Job: the large wheel of a 7:1 spur stage that turns one propeller of a toy quadcopter. Every gram counts, and 400,000 are needed a year.

Measured up from the lower end of the propeller's shaft:
- Shaft: a knurled 1.7 mm seat from 0 to 3.8 mm, then a step to 2 mm. The wheel goes on from below.
- A 5 mm steel washer, 0.3 mm thick, lies on the wheel's hub at 3.8 mm and passes 0.56 N of lift to a bearing, whose face is at 4.3 mm.
- Pinion: PA6, 9 teeth, module 0.3, 20°, profile shift +0.5, from -0.3 to 2.7 mm, on an axis 10.8 mm away.
- Above the teeth, the motor's holder begins at 2.7 mm. The floor is at -1.3 mm and the housing's inner radius about 11.5 mm, but two ledges on opposite sides of the wheel stand in to 10.3 mm.
- Torque 8 mN m at 5,400 rpm; 28 mN m with the propeller held.
- No lubrication after assembly.

Dry running against PA6 suggests acetal, which slides well and moulds fine teeth accurately. Seven times nine gives 63 teeth. The pinion's shift of +0.5 is matched with -0.5 here, which keeps the centres at 10.8 mm. The wheel is 19.2 mm over its tips and clears the housing, with 0.7 mm left at the two ledges.

The teeth are 2.2 mm wide, which leaves 0.5 mm under the motor's holder, or 0.3 mm in flight, when lift closes the 0.2 mm between washer and bearing, and the pinion overlaps them on both sides. With the propeller held, a tooth carries 28/9.45 = 3.0 N.

Behind the rim the web is only 1 mm thick, with six 3.8 mm holes to save weight. The hub is 4.4 mm across and 3.8 mm long, so it ends level with the shaft's step and gives the washer a flat face. Its 1.65 mm bore presses onto the knurl. Teeth, hub and bore all lie in one half of the mould, so they run true to each other.

The model, in CadQuery:

```python
"""Main gear."""

import math
import cadquery as cq

DRAFT = 1
SHUT_OFF = 3  # draft of the recess behind the rim
PRESS = 0.05  # interference of a press fit in plastics
MODULE = 0.3
GEAR_TEETH = 63
PRESSURE_ANGLE = 20
SHIFT = 0.5
GEAR_ADDENDUM = 1
BACKLASH = 0.06
GEAR_FACE = 2.2
GEAR_RIM_D = 15.8
GEAR_WEB = 1
GEAR_HUB_D, GEAR_HUB_LENGTH = 4.4, 3.8
GEAR_HOLE_D, GEAR_HOLE_R = 3.8, 5.1
SHAFT_SEAT_D = 1.7  # knurled for the gear, and thin enough to pass the shaft's bearings


def slope(degrees):
    return math.tan(math.radians(degrees))


def peg(d, z0, z1, draft):
    """A round peg, boss or hole that is d across at z0, and widens by draft on its way to z1."""
    length = abs(z1 - z0)
    direction = cq.Vector(0, 0, math.copysign(1, z1 - z0))
    cone = cq.Solid.makeCone(d / 2, d / 2 + length * slope(draft), length, cq.Vector(0, 0, z0), direction)
    return cq.Workplane(obj=cone)


def polar(r, turn):
    return (r * math.cos(turn), r * math.sin(turn))


def gear_outline(teeth, shift, addendum):
    """Involute teeth, the first one on +X."""
    angle = math.radians(PRESSURE_ANGLE)
    pitch = MODULE * teeth / 2
    base, tip, root = pitch * math.cos(angle), pitch + MODULE * (addendum + shift), pitch - MODULE * (1.25 - shift)
    thickness = MODULE * (math.pi / 2 + 2 * shift * math.tan(angle)) - BACKLASH / 2
    step = 2 * math.pi / teeth

    def flank(r, tooth, way):
        roll = math.acos(min(base / r, 1))
        turn = step * tooth + way * (thickness / (2 * pitch) + math.tan(angle) - angle - math.tan(roll) + roll)
        return polar(r, turn)

    radii = [root + (tip - root) * k / 7 for k in range(8)]
    outline = cq.Workplane("XY").moveTo(*flank(root, 0, -1))
    for tooth in range(teeth):
        outline = (
            outline
            .spline([flank(r, tooth, -1) for r in radii[1:]], includeCurrent=True)
            .threePointArc(polar(tip, step * tooth), flank(tip, tooth, 1))
            .spline([flank(r, tooth, 1) for r in radii[-2::-1]], includeCurrent=True)
            .threePointArc(polar(root, step * (tooth + 0.5)), flank(root, tooth + 1, -1))
        )
    return outline.close()


holes = (
    cq.Workplane("XY")
    .polarArray(GEAR_HOLE_R, 0, 360, 6)
    .circle(GEAR_HOLE_D / 2)
    .extrude(GEAR_HUB_LENGTH)
)
shaft_seat = cq.Workplane("XY").circle((SHAFT_SEAT_D - PRESS) / 2).extrude(GEAR_HUB_LENGTH)

gear = (
    gear_outline(GEAR_TEETH, -SHIFT, GEAR_ADDENDUM)
    .extrude(GEAR_FACE)
    .cut(peg(GEAR_RIM_D, GEAR_WEB, GEAR_FACE, SHUT_OFF))
    .union(peg(GEAR_HUB_D, GEAR_HUB_LENGTH, GEAR_WEB, DRAFT))
    .cut(holes)
    .cut(shaft_seat)
)

result = gear
```
